Needed: 800 a year, four to a switchgear lineup. The part closes the roof over the narrow shaft at the very back of a panel, vents it, and must lift when an arc in the cable compartment brings the pressure to 15 kPa at most.

Interfaces, with x from the panel's middle, y from its front, z from the roof plane:
- Side flanges at z 0 with M6 threads at x ±376, y 1,290. They cover x ±360 to ±400 and end at y 1,409; the sides' upright rear flanges begin at y 1,412.5, with their tops at z -5.
- The shaft's front wall ends at y 1,272.5.
- The next flap ends at y 1,270; neighbouring panels begin at x ±400.
- The removable back cover stands behind y 1,415 and rises 30.5 mm above the roof over x ±365. It must still slide up by 14 mm when unscrewed. It has a 4.5 mm hole at x 0, z 15 for a nylon M4 screw, which shears at about 400 N.
- Openings must stop a 1 mm wire.
- Dry indoor air.

The back cover offers its screw hole in an upright face, so the flap's rear edge turns up into a lip, 26 mm high and 730 mm long, that stands flat against it. When gas lifts the flap, the lip moves up past the cover and shears the nylon screw. About the front screws, 400 N × 125 mm balances 9 kPa on the 0.103 m² between the flanges at 54 mm, well under 15 kPa.

The lip's hole is drawn into a collar, which gives the M4 3.5 mm of thread, five turns, in a 2 mm sheet. With the screw out, nothing on the lip hinders the cover as it slides up.

The sheet is galvanised, punched, laser-cut and folded once, with a slit 0.5 mm wide at each end of the lip to free the bend. Each slit lies over the gap between the side's roof flange and its rear flange. A notch 3 mm wide would leave a hole of 3 × 2 mm there, straight into the shaft, and let a 1 mm wire in. So the slits are cut by laser, and the sheet beside the lip comes in to x ±365.5. Only 145 mm deep, it has room for one row of four louvres; their mouths are 0.9 mm high.

CAD program (build123d, mm):

```python
"""Cable flap."""

from math import dist
from build123d import *

FRAME_T = 2.5
COVER_T = 2
COLLAR = 1.5
LOUVRE = (100, 14, 2.9)  # its mouth is 0.9 high, so that no 1 mm wire enters
WIDTH = 800
DEPTH = 1415
HALF = WIDTH / 2
LV_DEPTH = 380
WALL_Y = 700  # contact wall
WALL_BACK = WALL_Y + FRAME_T
BUS_WALL_Y = 1270
FLAP_LIP, SHEAR_D, SHEAR_Z = (365, 26), 4, 15  # the lip of the rearmost flap: half its length, its height; the nylon screw in it
EYE_X, EYE_YS = 376, (490, 1170)
FLAPS = {"breaker": (LV_DEPTH, WALL_BACK), "busbar": (WALL_BACK, BUS_WALL_Y), "cable": (BUS_WALL_Y, DEPTH), "rear": (WALL_BACK, DEPTH)}  # front, rear
FLAP_HINGE, FLAP_GAP, SHEAR_YS = 20, 0.5, {"breaker": 680, "busbar": 1250}
CUT = Mode.SUBTRACT
X = [1, 0, 0]


def outline(points):
    """A polygon; a third number rounds that corner."""
    turn = sum(a[0] * b[1] - b[0] * a[1] for a, b in zip(points, [*points[1:], points[0]]))
    with BuildSketch(mode=Mode.PRIVATE) as sketch:
        Polygon(*[p[:2] for p in (points if turn > 0 else points[::-1])], align=None)
        for radius in sorted({p[2] for p in points if len(p) > 2}):
            corners = [p[:2] for p in points if p[2:] == (radius,)]
            fillet([v for v in sketch.vertices() if any(dist((v.X, v.Y), c) < 0.001 for c in corners)], radius)
    return sketch.sketch


def push(sketch, axis, start, end, mode=Mode.ADD):
    """Extrudes a sketch along an axis, from start to end."""
    low, high = sorted((start, end))
    plane = {"X": Plane.YZ.offset(low), "Y": Plane.XZ.offset(-high), "Z": Plane.XY.offset(low)}[axis]
    extrude(plane * sketch, high - low, dir=plane.z_dir, mode=mode)


def prism(axis, start, end, points, mode=Mode.ADD):
    push(outline(points), axis, start, end, mode)


def fold(axis, start, end, path, t):
    """Folded sheet: the path is one of its faces, the metal lies to the left, the inside radius is one thickness."""
    ways = [((b[0] - a[0]) / dist(a, b), (b[1] - a[1]) / dist(a, b)) for a, b in zip(path, path[1:])]
    near, far = [], []
    for point, a, b in zip(path, [ways[0], *ways], [*ways, ways[-1]]):
        turn, mitre = a[0] * b[1] - a[1] * b[0], t / (1 + a[0] * b[0] + a[1] * b[1])
        radii = [(), ()] if a is b else [(2 * t,), (t,)] if turn > 0 else [(t,), (2 * t,)]
        near.append((*point, *radii[0]))
        far.append((point[0] - (a[1] + b[1]) * mitre, point[1] + (a[0] + b[0]) * mitre, *radii[1]))
    prism(axis, start, end, near + far[::-1])


def rounds(axis, start, end, d, points=((0, 0),), mode=Mode.ADD):
    with BuildSketch(mode=Mode.PRIVATE) as sketch:
        with Locations(*points):
            Circle(d / 2)
    push(sketch.sketch, axis, start, end, mode)


def holes(axis, start, end, d, points=((0, 0),)):
    rounds(axis, start, end, d, points, CUT)


def pads(axis, start, end, size, points=((0, 0),), radius=0, mode=Mode.ADD):
    with BuildSketch(mode=Mode.PRIVATE) as sketch:
        with Locations(*points):
            RectangleRounded(*size, radius) if radius else Rectangle(*size)
    push(sketch.sketch, axis, start, end, mode)


def collars(axis, face, way, d, points, t=FRAME_T):
    """Collars drawn out of that face of the sheet: they lengthen a thread, or round the edge for a cable."""
    rounds(axis, face, face + way * COLLAR, d + t, points)
    holes(axis, face - way * t, face + way * COLLAR, d, points)


def spot(axis, along, point):
    return [*point[:"XYZ".index(axis)], along, *point["XYZ".index(axis):]]


def formed(shape, axis, face, way, t, points, along=X, hollow=None):
    """Forms that rise from that face of the sheet; the hollow behind each is the same shape, one thickness lower."""
    for level, solid, mode in ((face, shape, Mode.ADD), (face - way * t, hollow or shape, CUT)):
        add([Plane(spot(axis, level, point), x_dir=along, z_dir=spot(axis, way, (0, 0))) * solid for point in points], mode=mode)


def windows(axis, start, end, size, points=((0, 0),), radius=0):
    pads(axis, start, end, size, points, radius, CUT)


def block(xs, ys, zs, mode=Mode.ADD):
    prism("Z", *zs, [(xs[0], ys[0]), (xs[1], ys[0]), (xs[1], ys[1]), (xs[0], ys[1])], mode)


def louvre():
    length, width, height = LOUVRE
    with BuildPart(mode=Mode.PRIVATE) as hood:
        prism("X", -length / 2, length / 2, [(-width / 2, 0), (width / 2, 0), (width / 2, height)])
        prism("Y", -width / 2, width / 2, [(-length / 2, 0), (length / 2, 0), (0, length / 2)], Mode.INTERSECT)
    return hood.part


name = "cable"
rows = 1
eyes = ()

front, rear = FLAPS[name]
vents = [(x, (front + rear) // 2 + 45 * (k - (rows - 1) / 2)) for x in (-225, -75, 75, 225) for k in range(rows)]
with BuildPart() as part:
    block((FLAP_GAP - HALF, HALF - FLAP_GAP), (front + FLAP_GAP, rear), (0, COVER_T))
    if name in SHEAR_YS:
        holes("Z", 0, COVER_T, SHEAR_D + 0.5, [(0, SHEAR_YS[name])])
    else:
        half, lip = FLAP_LIP
        block((-half - 0.5, half + 0.5), (rear - 2 * COVER_T - 0.5, rear), (0, COVER_T), CUT)  # laser-cut slits free the bend, 0.5 wide, so that no 1 mm wire enters
        fold("X", -half, half, [(rear - 20, 0), (rear, 0), (rear, lip)], COVER_T)
        collars("Y", rear - COVER_T, -1, SHEAR_D, [(0, SHEAR_Z)], COVER_T)
    for side in eyes:
        windows("Z", 0, COVER_T, (60, 58), [(side * (EYE_X + 14.5), y) for y in EYE_YS], 6)
    holes("Z", 0, COVER_T, 7, [(side * EYE_X, front + FLAP_HINGE) for side in (-1, 1)])
    formed(louvre(), "Z", COVER_T, 1, COVER_T, vents)

result = part.part
```
